Two ball bearings on a hollow aluminium shaft need their inner rings held 7.9 mm apart, face to face. The shaft is 8 mm outside with a 5.8 mm bore, the inner rings are 3.5 mm wide and 9 mm across their faces, and a fixed bore of 10.2 mm surrounds the space between them. A nut clamps the stack with about 250 N, and the distance also sets the working height of a wave washer, 11.7 mm outside and 9.8 mm inside, which stands still round the front end of that space in a 12 mm seat. The motor may warm by 40 K. It turns with the shaft; 3,000 a year.

Length is what this ring is for: 7.9 mm between parallel faces, turned from bar and parted off.

The material follows from the warming. Over 7.9 mm, steel would grow 3.6 µm less than the aluminium shaft at 40 K. The clamp stretches the shaft by only 250 × 14.9/(71,000 × 24) = 2.2 µm, so a steel ring could work loose. 7075 grows with the shaft. The bearings' own steel rings still cost 3.2 µm, but shaft, spacer and rings together are strained by about 4.6 µm, so some clamp remains.

The bore is 8.05 mm, to slide over the journal. The outside is 9.2 mm with 0.1 mm chamfers, so its end face stops at 9.0 mm, the edge of the inner ring, and keeps off the shields. That leaves 0.5 mm all round to the fixed bore and 0.3 mm to the wave washer, or 0.15 mm opposite the point where the washer lies against its seat. The end faces carry about 25 MPa.

The part in FreeCAD (millimetres):

```python
"""Bearing spacer. Between the inner rings; of the shaft's alloy, so that the nut keeps some clamp when the motor warms."""

import FreeCAD as App
import Part
from FreeCAD import Vector

BOND = 0.05
EDGE = 0.2


class Motor:
    """Sizes of a motor. Heights are from the hub's seat toward the rotor, but spigot_h runs the other way."""

    def __init__(self, tube_end, spigot_h, bearing):
        self.tube_end = tube_end  # the front bearing's face; the cap's collar and the magnet ring end here too
        self.spigot_h = spigot_h  # the rear bearing's face
        self.bearing = bearing  # outside, width


SMALL = Motor(tube_end=9.3, spigot_h=5.6, bearing=(12, 3.5))
JOURNAL = 8
SPACER_D = 9.2


def turned(*profile):
    """A solid of revolution about z through (radius, z) points."""
    points = [Vector(r, 0, z) for r, z in profile]
    face = Part.Face(Part.makePolygon(points + points[:1]))
    return face.revolve(Vector(0, 0, 0), Vector(0, 0, 1), 360)


def spacer_ends(m):
    """The rear and the front inner ring's faces."""
    return m.bearing[1] - m.spigot_h, m.tube_end - m.bearing[1]


def spacer_profile(m):
    """Outside and inside, from the front end."""
    (start, end), rim, bore, tip = spacer_ends(m), SPACER_D / 2, (JOURNAL + BOND) / 2, EDGE / 2
    length = end - start
    return [(rim - tip, length), (rim, length - tip), (rim, tip), (rim - tip, 0)], [(bore + tip, length), (bore, length - tip), (bore, tip), (bore + tip, 0)]


m = SMALL

outside, inside = spacer_profile(m)
spacer = turned(*outside, *inside[::-1])

result = spacer
Part.show(result)
```
